This hollow shaft carries a servo motor's rotor and drives a reducer at up to 2500 rpm and 2.2 Nm, while a separate 20 mm cable tube passes through it. Taking the front face of the front bearing as datum, the two 25 × 37 × 7 bearings start at 0 and 28 mm, and their inner rings allow a shoulder of 28.8 mm at most; the rotor, bored 30 mm, is bonded on between 9 and 27 mm, and a sleeve with a 25 mm bore is pressed on up to 46 mm. Ahead of the datum the reducer's input has a 24 mm recess with its floor at −12 mm, from which two tangs 5.9 mm wide stand 4 mm high, and its axis may lie a few hundredths of a millimetre off the shaft's. The yearly need is 120.

Room is the limit here, since the tube asks for a large bore inside a 25 mm bearing. A 21 mm bore leaves 0.5 mm round the tube and 2 mm of wall at the bearings. At the 1.8 mm reliefs, 2.2 Nm gives only 1.6 MPa.

I turn it from tempered 42CrMo4 and grind the two bearing seats. The reliefs let the wheel run out before each shoulder. The shoulders are 28.6 mm across, so they touch only the inner rings. A 32 mm collar stops the rotor, whose seat is 0.05 mm under size for adhesive.

The nose is 23.8 mm across, loose in the reducer's recess. A 6 mm slot, 4 mm deep, takes the tangs with 0.1 mm of play, so a small misalignment doesn't make the two shafts bind. It can leave one tang to take the whole 2.2 Nm, which then presses with 196 N on about 4 mm², or 49 MPa. The bearings carry that push too: it acts about 10 mm ahead of the datum, so the front one gets 196 × 41.5 / 28 = 290 N, little for a bearing rated at over 4 kN.

The model, in CadQuery:

```python
"""Large motor shaft, along z. The brief's datum, the front face of the front bearing, is at z = 55.5 here."""

from math import hypot
import cadquery as cq

CASE_SPIGOT = 3
INPUT_DEPTH = 7
STUB_PLAY = 0.2
SLOT_W = 6
SLOT_DEPTH = 4
END_ROOM = 0.5
BOND = 0.025  # gap of a bonded seat
SHIELD_T = 4.5
RELIEF = 1.2
OVERHANG = 1


class Size:
    """One size of the kit: its drive, elbow and clamp."""

    def __init__(self, joint_z, front_z, journal_r, bearing_r, bearing_w, rotor_r, stack, winding, tube_r):
        self.joint_z = joint_z  # the reducer's case and the motor housing meet here, centred by the case's spigot
        self.front_z = front_z  # the motor's front bearing
        self.journal_r = journal_r
        self.bearing_r = bearing_r
        self.bearing_w = bearing_w
        self.rotor_r = rotor_r
        self.stack = stack
        self.winding = winding
        self.tube_r = tube_r

    reducer_end = property(lambda s: s.joint_z + CASE_SPIGOT)
    input_floor = property(lambda s: s.reducer_end - INPUT_DEPTH)
    shaft_z = property(lambda s: s.input_floor + END_ROOM)
    front_end = property(lambda s: s.front_z + s.bearing_w)
    rotor_z = property(lambda s: s.front_end + 2)
    stack_z = property(lambda s: s.rotor_z - OVERHANG)
    stack_end = property(lambda s: s.stack_z + s.stack)
    rotor_end = property(lambda s: s.stack_end - OVERHANG)
    rear_z = property(lambda s: s.rotor_end + 1)
    can_end = property(lambda s: s.stack_end + s.winding + 2.5)
    brake_z = property(lambda s: s.can_end + SHIELD_T)
    shaft_end = property(lambda s: s.brake_z + 6)
    input_bore = property(lambda s: s.journal_r - 0.5)
    shaft_bore = property(lambda s: s.tube_r + 0.5)
    race_r = property(lambda s: s.journal_r + 0.32 * (s.bearing_r - s.journal_r))


LARGE = Size(
    joint_z=47.5, front_z=55.5,
    journal_r=12.5, bearing_r=18.5, bearing_w=7,
    rotor_r=15, stack=20, winding=5,
    tube_r=10)


def chamfered(outline):
    """An outline of (r, z) and (r, z, chamfer) corners, as plain points."""
    points = []
    for k, (r, z, *size) in enumerate(outline):
        if not size:
            points.append((r, z))
            continue
        for other in (outline[k - 1], outline[(k + 1) % len(outline)]):
            share = size[0] / hypot(other[0] - r, other[1] - z)
            points.append((r + (other[0] - r) * share, z + (other[1] - z) * share))
    return points


def ground_seats(s):
    """(radius, from, to): the two k5 journals, each up to the relief at its shoulder."""
    journal = s.journal_r + 0.005
    return (journal, s.front_z - 0.5, s.front_end - RELIEF), (journal, s.rear_z + RELIEF, s.shaft_end)


def motor_shaft_outline(s, stock=0):
    """With this much stock on the seats that are ground."""
    (journal, nose, front), (_, rear, tail) = ground_seats(s)
    stub, shoulder, collar, relief, seat = s.input_bore - STUB_PLAY / 2, s.race_r - 0.1, s.rotor_r + 1, s.journal_r - 0.2, journal + stock
    return [(s.shaft_bore, s.shaft_z, 0.3), (stub, s.shaft_z, 0.5), (stub, nose), (seat, nose, 0.3 + stock), (seat, front), (relief, front), (relief, s.front_end),
            (shoulder, s.front_end), (shoulder, s.front_end + 0.6), (collar, s.front_end + 0.6), (collar, s.rotor_z), (s.rotor_r - BOND, s.rotor_z),
            (s.rotor_r - BOND, s.rotor_end, 0.3), (shoulder, s.rotor_end), (shoulder, s.rear_z), (relief, s.rear_z), (relief, rear), (seat, rear),
            (seat, tail, 0.3 + stock), (s.shaft_bore, tail, 0.3)]


s = LARGE

part = (
    cq.Workplane("XZ")
    .polyline(chamfered(motor_shaft_outline(s)))
    .close()
    .revolve(360, (0, 0, 0), (0, 1, 0))
)

# drives the reducer
slot = (
    cq.Workplane("XY", origin=(0, 0, s.shaft_z))
    .box(2 * s.journal_r, SLOT_W, SLOT_DEPTH, centered=(True, True, False))
)

result = part.cut(slot)
```
